We need the work table of a dispensing robot: the plate on which customers screw their gluing fixtures. It shuttles fore and aft at 500 mm/s, so weight matters.

- Load: 10 kg of fixture and part.
- Glue path to be covered: 170 x 120, with M4 fixing points spread over and around it.
- Support: two ribs on a saddle, each 10 wide and 100 long, centred 64 left and right of the middle, with M5 threads 44 in front of and behind the middle.
- A hose bracket bolts to the left or right edge: two M3 screws 12 apart, centred 53.9 behind the middle, reaching 4 into the edge.
- Room: 110 to either side of the middle.
- The top must stay clear of screw heads.
- 600 a year.

A plate of 6061, 205 x 145 x 10 mm, covers the glue path with a margin for clamps and weighs about 0.8 kg. With 98 N in the middle of the 128 mm between ribs it bends 98 x 128³ / (48 x 69,000 x 12,083) ≈ 0.005 mm, so 10 mm is stiff enough without ribs of its own.

It is milled on both sides, then tumbled and anodised. The four M5 screws sink 5.5 mm, below the top. Twenty-eight M4 threads go right through in four rows of seven, out to 95 and 60 mm from the middle. Four counterbored M4 holes lie at ±42, ±65.

Both side edges have the bracket's M3 threads, so one table fits either side of the machine. The rear M3 hole just breaks into the M4 hole beside it; the screw ends 1.5 mm short of that hole.

CAD program (build123d, mm):

```python
"""Table."""

import math
from typing import NamedTuple
from build123d import *

def grid(us, vs):
    return [(u, v) for u in us for v in vs]


def pair(half, middle=0):
    return (middle - half, middle + half)


PITCH = {3: 0.5, 4: 0.7, 5: 0.8, 6: 1, 8: 1.25, 10: 1, 12: 1, 9.525: 25.4 / 24, 13.157: 25.4 / 19}
CLEARANCE = {3: 3.4, 4: 4.5, 5: 5.5, 6: 6.6, 8: 9}  # ISO 273 medium
COUNTERBORE = {3: 6.2, 4: 7.6, 5: 9.5}
Y_MIDDLE = -16
Y_POSE = -150
SADDLE_W = 138
RISER_W = 10
TABLE = (205, 145, 10)
TABLE_SCREWS = grid(pair((SADDLE_W - RISER_W) / 2), pair(44))
TABLE_HOLES, FIXTURE_HOLES = grid((-95, -57, -19, 0, 19, 57, 95), (-60, -20, 20, 60)), grid(pair(42), pair(65))
CHAIN_HOLE_IN = 9
Y_CHAIN_BEND = -168
Y_BRACKET_SCREWS = pair(6)


class Chain(NamedTuple):
    width: float
    radius: float
    in_bend: int  # links
    lower: int
    upper: int

    @property
    def pitch(self):
        return 2 * self.radius * math.sin(math.pi / 2 / self.in_bend)

    @property
    def fixed_holes(self):
        return self.lower * self.pitch - CHAIN_HOLE_IN

    @property
    def moving_holes(self):
        return self.upper * self.pitch - CHAIN_HOLE_IN


Y_CHAIN = Chain(29, 35, 5, 16, 3)
Y_BRACKET_AT = Y_CHAIN_BEND + Y_CHAIN.moving_holes - Y_MIDDLE - Y_POSE
WAYS = {"+X": (1, 0, 0), "-X": (-1, 0, 0), "+Y": (0, 1, 0), "-Y": (0, -1, 0), "+Z": (0, 0, 1), "-Z": (0, 0, -1)}


def on(face, level, points=((0, 0),), frame=Location()):
    """Places on a face, each with its z pointing out of it; points give the other two of x, y, z."""
    k = "XYZ".index(face[1])
    return [frame * Location(Plane((*p[:k], level, *p[k:]), x_dir=(0, 1, 0) if k == 0 else (1, 0, 0), z_dir=WAYS[face])) for p in points]


CUT = Mode.SUBTRACT
SINKING = (Align.CENTER, Align.CENTER, Align.MAX)


def slab(xs, ys, zs, radius=0, mode=Mode.ADD):
    """A block between these limits, with its upright edges rounded."""
    with BuildSketch(Plane.XY.offset(min(zs))) as outline:
        with Locations((sum(xs) / 2, sum(ys) / 2)):
            Rectangle(abs(xs[1] - xs[0]), abs(ys[1] - ys[0]))
        if radius:
            fillet(outline.vertices(), radius)
    extrude(outline.sketch, abs(zs[1] - zs[0]), dir=(0, 0, 1), mode=mode)


def drilled(places, d, depth):
    with Locations(*places):
        Cylinder(d / 2, depth, align=SINKING, mode=CUT)


def tapped(places, m, depth, blind=False):
    drilled(places, m, depth)
    if blind:
        drilled(places, round(m - PITCH[m], 1), depth + 2 * PITCH[m])


def counterbored(places, m, depth, sink):
    drilled(places, CLEARANCE[m], depth)
    drilled(places, COUNTERBORE[m], sink)


w, d, t = TABLE
with BuildPart() as table:
    slab(pair(w / 2), pair(d / 2), (0, t), 2)
    counterbored(on("+Z", t, TABLE_SCREWS), 5, t, 5.5)
    counterbored(on("+Z", t, FIXTURE_HOLES), 4, t, 4.5)
    tapped(on("+Z", t, TABLE_HOLES), 4, t)
    for face, edge in zip(("-X", "+X"), pair(w / 2)):
        tapped(on(face, edge, [(Y_BRACKET_AT + y, t / 2) for y in Y_BRACKET_SCREWS]), 3, 6, blind=True)

result = table.part
```
